Two roller chains carry the lift of a robot. Each of their four ends is joined to a threaded rod by this part. With four per robot, 400 are needed a year.

- Chain: 10B, ending in an inner link 13.3 mm wide and 14.7 mm high, held by a hardened 5.08 mm pin with head and clip.
- Rod: M12, in line with the chain. It must not unscrew itself.
- Load: if one chain fails, the other takes 4 kN in a brake stop.
- Room: two of the four travel in a gap 42 mm deep. The chain's centreline is 20 mm from one side of it.
- Oil and dust; the pin must come out for a new chain.

The job is a fork with a thread, small enough to come from bar: 20 x 25 mm, 55 mm long, in C45. It is sawn, slotted, reamed and tapped. At 20 mm deep it keeps 10 mm from the near side of the gap.

The slot is 13.5 mm wide, 0.2 mm more than the link, and 18 mm deep, so the link's round end clears its floor by 2.6 mm. That leaves two cheeks of 5.75 mm. At 4 kN the pin presses on them with 4,000 / (2 x 5.75 x 5.08) = 68 MPa, which C45 carries easily. The eye is reamed to 5.1 mm, so the pin slides out by hand.

The M12 thread is 23 mm deep, nearly two diameters. An M5 hole in the side, 10 mm from the end, takes a set screw that bears on the rod and stops it turning.

The model, in build123d:

```python
"""Chain clevis."""

from build123d import *

PITCH = {3: 0.5, 4: 0.7, 5: 0.8, 6: 1, 8: 1.25, 10: 1.5, 12: 1.75, 16: 2}
ON = (Align.CENTER, Align.CENTER, Align.MIN)
UNDER = (Align.CENTER, Align.CENTER, Align.MAX)


def both(size, middle=0):
    return (middle - size, middle + size)


CLEVIS_W = 20
CLEVIS_T = 25
CLEVIS_H = 55
CLEVIS_PIN = 47
CLEVIS_THREAD = 20
CLEVIS_EYE, CLEVIS_GAP, CLEVIS_SLOT, CLEVIS_LOCK = 5.1, 13.5, 18, [(0, 10)]  # takes a 10B inner link


def on_bottom(points, z=0):
    return [Pos(x, y, z) * Rot(180, 0, 0) for x, y in points]


def on_near(points, y=0):
    return [Pos(x, y, z) * Rot(90, 0, 0) for x, z in points]


def block(xs, ys, zs, mode=Mode.ADD):
    with Locations((sum(xs) / 2, sum(ys) / 2, sum(zs) / 2)):
        Box(xs[1] - xs[0], ys[1] - ys[0], zs[1] - zs[0], mode=mode)


def drill(places, d, depth):
    with Locations(*places):
        Cylinder(d / 2, depth, align=UNDER, mode=Mode.SUBTRACT)


def tap_blind(places, m, depth):
    drill(places, m, depth)
    drill(places, round(m - PITCH[m] + 0.01, 1), depth + 3 * PITCH[m])


with BuildPart() as clevis:
    Box(CLEVIS_W, CLEVIS_T, CLEVIS_H, align=ON)
    block(both(CLEVIS_W), both(CLEVIS_GAP / 2), (CLEVIS_H - CLEVIS_SLOT, CLEVIS_H), Mode.SUBTRACT)
    drill(on_near([(0, CLEVIS_PIN)], -CLEVIS_T / 2), CLEVIS_EYE, CLEVIS_T)
    drill(on_near(CLEVIS_LOCK, -CLEVIS_T / 2), 5, CLEVIS_T / 2)
    tap_blind(on_bottom([(0, 0)]), 12, CLEVIS_THREAD + 3)

result = clevis.part
```
